Drinks, keys and a phone go into this tray, two of which sit in the console of a treadmill. The console's top slopes at 26°, and the opening in it measures 110.6 mm across and 120 mm up the slope, with sides cut square to the slope. The top is 3 mm thick. Below it the tray also passes through the console's back, whose outer face lies 51 mm under the top's, measured square to the slope. The opening there is 110.6 × 119 mm, is cut the same way and sits 24 mm further down the slope. A 75 mm bottle has to stand upright in the tray and not tip while someone runs. The load is about 1 kg. Users will lift the tray out to wash it, so nothing may fasten it down. Expect spilt drinks and sweat; the yearly number is 100,000.

If the tray followed the slope, the bottle would lean by 26°. So the cup hangs plumb and only its rim slopes. The rim is 126 × 134 mm and overlaps the opening by at least 6 mm all round, which carries the load and hides the gap. The cup has only about 2 mm of play before its wall meets the opening's lower edge, so it can't slide down the slope.

It reaches 92 mm below the middle of the rim, deep enough to hold a bottle by its lower half. The inside floor is about 100 × 96 mm, which takes the 75 mm bottle with keys beside it. Corners are rounded for wiping out.

I mould it in HIPS with 2 mm walls, ample for 1 kg. The mould opens vertically, along the cup, and parts under the sloping rim. Sides taper by 1.5°, so the cup releases, and also drops easily into its opening.

CAD program (CadQuery, mm):

```python
"""Tray."""

from math import cos, radians
import cadquery as cq

SLOPE = 26
TRAY = (110, 106)
TRAY_RIM = 8
TRAY_DEPTH = 92
TRAY_WALL = 2


def rounded(width, height, r):
    """A centred rectangle with corners of radius r."""
    return cq.Sketch().rect(width, height).vertices().fillet(r).reset()


def tray_body(inset):
    """An upright cup under the console's slope."""
    x, y = TRAY[0] / 2 - inset, TRAY[1] / 2 - inset
    return (
        cq.Workplane(cq.Plane((0, 0, 30), (1, 0, 0), (0, 0, -1)))
        .placeSketch(rounded(2 * x, 2 * y, 9 - inset))
        .extrude(30 + TRAY_DEPTH - inset, taper=1.5)
        .faces(cq.selectors.DirectionMinMaxSelector(cq.Vector(0, 0, 1), False))
        .edges()
        .fillet(4 - inset)
    )


slope = cq.Location((0, 0, 0), (1, 0, 0), SLOPE)
above = cq.Workplane(cq.Plane(slope)).rect(300, 300).extrude(100)

# The rim lies on the slope, but its edges stand upright
rim_face = (
    rounded(TRAY[0] + 2 * TRAY_RIM, TRAY[1] / cos(radians(SLOPE)) + 2 * TRAY_RIM, 5)
    .moved(slope)
    .faces()
    .val()
)
rim = cq.Solid.extrudeLinear(rim_face, cq.Vector(0, 0, TRAY_WALL))

tray = tray_body(0).cut(above).union(cq.Workplane(obj=rim)).cut(tray_body(TRAY_WALL))

result = tray
```
